A robot vacuum's dust bin works under suction of up to 4 kPa, and its lid must not leak.
- Bin rim: 114 x 146 mm outside, corner radius 10, wall 1.8 mm.
- Lid: flat, 1.2 mm above the rim when latched. Between its three catches it can bow up by another 0.5 mm. A locating wall on the lid starts 1.95 mm inside the rim's outer edge, and is absent from the middle 96 mm of the filter's side.
- Filter: upright, 90 mm wide, between 8.5 and 18.5 mm from one 146 mm side, centred. Its top is 0.1 mm below the rim. The bin's guides at its two ends are level with the rim, and measure 93.6 mm there over their outer faces. Dusty air must not pass over it to the clean space behind.
- The lid is latched by hand, so the seal may push back with 30 N at most.
- 60,000 a year.

The gap varies from 1.2 to 1.7 mm over the rim and from 1.3 to 1.8 over the filter, so the seal has to follow 0.5 mm of bow and still press. A closed-cell EPDM sponge 2 mm thick does: on the rim it is squeezed by 40 per cent where the lid is tight and by 15 where it bows most, and on the filter by 35 and 10.

One flat piece covers both leaks. Along the rim it is a strip 1.95 mm wide, up to the lid's locating wall. At the filter it widens into a tongue 95 mm across that reaches 18.5 mm in, over the element's top and the clean space behind it.

The area is about 2,550 mm². At 10 kPa, which this sponge gives at 30 per cent, that is 25 N on the catches. The outline is flat with no undercut, so it is die cut from sheet.

CAD program (FreeCAD, mm):

```python
"""Bin gasket."""

import FreeCAD as App
import Part
from FreeCAD import Vector

BIN_X, BIN_Y, BIN_R, BIN_WALL = (-70, 44), 73, 10, 1.8
GASKET_T = 2
FILTER_Y = 45
HEPA_X = -61.5
HEPA_T = 10


def span(x0, x1, y0, y1, r=0):
    """A plate between these limits, as thick as the gasket."""
    plate = Part.makeBox(x1 - x0, y1 - y0, GASKET_T, Vector(x0, y0, 0))
    if r:
        corners = [e for e in plate.Edges if e.BoundBox.ZLength > GASKET_T / 2]
        plate = plate.makeFillet(r, corners)
    return plate


def bin_plan(inset=0.0):
    return span(BIN_X[0] + inset, BIN_X[1] - inset, -BIN_Y + inset, BIN_Y - inset, BIN_R - inset)


def make_bin_gasket():
    """Seals the rim, and the top of the HEPA element and its clean side.

    The bin's side next to the filter lies at x = -70, and the face at z = 0 rests on the rim.
    """
    opening = bin_plan(BIN_WALL + 0.15)
    opening = opening.cut(span(-100, HEPA_X + HEPA_T, -FILTER_Y - 2.5, FILTER_Y + 2.5))
    return bin_plan().cut(opening).removeSplitter()


result = make_bin_gasket()
Part.show(result)
```
